Please design the ring that sits between a rear wheel's bearing and its hub on a patrol robot. When the axle nut is tightened, the clamping force must pass from the hub to the bearing's inner ring; allow 20 kN.

Datum: the bearing's outer face, z outward along the shaft. The inner ring is 20 mm in bore and 28.6 mm outside, with the bore's edge rounded by 1 mm, and next to it the bearing mustn't be touched. The shaft is 20 mm and ends at z = 6, where it steps down. The hub's flat face, 42 mm across, must come to rest at z = 7. All of it turns together inside a fixed ring with a 41.5 mm bore. Spray gets in. Quantity: 120 a year.

Spray and clamping force choose the material: stainless 303 turns easily from bar and needs no coating that could wear off the faces.

The ring is 7 mm long, 1 mm more than the shaft leaves, so the hub always meets the ring and not the shaft's step. A 20.2 mm bore slides over the shaft. The outside is 26 mm, so it rests on the bearing's 28.6 mm inner ring alone and clears the fixed ring by more than 7 mm all round.

All edges have 0.3 mm chamfers, which leave faces from 20.8 to 25.4 mm, or 167 mm². The bearing's rounded edge takes more: there the ring touches only from 22 to 25.4 mm, on 127 mm². Under 20 kN that face bears 158 MPa, which the steel takes without yielding, as 303 has a yield strength of at least 190 MPa.

CAD program (FreeCAD, mm):

```python
"""Hub spacer."""

import FreeCAD as App
import Part
from FreeCAD import Vector

AXLE_D = 20
HUB_SPACER_L = 7

bore = AXLE_D
outside = 26
length = HUB_SPACER_L
edge = 0.3  # lead-in chamfer

sleeve = Part.makeCylinder(outside / 2, length).cut(Part.makeCylinder((bore + 0.2) / 2, length))
rims = [e for e in sleeve.Edges if isinstance(e.Curve, Part.Circle)]
sleeve = sleeve.makeChamfer(edge, rims)

result = sleeve
Part.show(result)
```
